The arm of a ceiling-mounted X-ray stand swivels under a steel deck and must not turn past 90.5° either way. Two stops hang from the deck and one stands on the arm's steel top plate; the third meets the other two. One design should serve all three.

- Deck and arm plate face each other 77 mm apart.
- The stops meet 120 mm from the swivel axis, inside a bearing with a bore of 340 mm. Both plates have a central hole of 180 mm.
- Each deck stop carries a polyurethane buffer 40 mm across and 15 mm thick, with an M8 stud 10 mm long. The buffer's middle is 38 mm below the deck.
- Worst load: someone pulls the freed arm with 400 N at 1.46 m, about 5 kN at the buffer.
- Indoors, out of sight.
- 900 a year.

The contact is a plain push on a short post, so a sawn length of 40 mm square S355 bar is enough, welded to its plate. The side equals the buffer's diameter, so the buffer is backed over its full width.

At 65 mm long, a post leaves 12 mm to the opposite plate. Posts from above and below overlap by 53 mm, and the whole buffer lands on the third post.

The 5 kN act about 39 mm from the foot. With a modulus of 40³/6 = 10,700 mm³, that bends the post to 18 MPa, which leaves plenty for a harder knock.

The only machining is one M8 hole, 38 mm from the foot and 20 mm deep. The post on the arm doesn't need it, but keeping it there means one part instead of two. Paint goes on with the frame.

The part in OpenSCAD (millimetres):

```openscad
// Swivel stop. Two hang from the deck and carry the buffers; the third stands on the arm.
// The welded foot is at z = 0, so z runs down from the deck on the two that hang.

$fn = 96;

SWIVEL_STOP_SIDE = 40;
SWIVEL_STOP_LENGTH = 65;
SWIVEL_BUFFER_Z = 38;

half = SWIVEL_STOP_SIDE / 2;
eps = 0.01;

difference() {
    translate([-half, -half, 0])
        cube([SWIVEL_STOP_SIDE, SWIVEL_STOP_SIDE, SWIVEL_STOP_LENGTH]);
    translate([0, 0, SWIVEL_BUFFER_Z])
        rotate([0, 90, 0])
            cylinder(d = 8, h = half + eps);
}
```
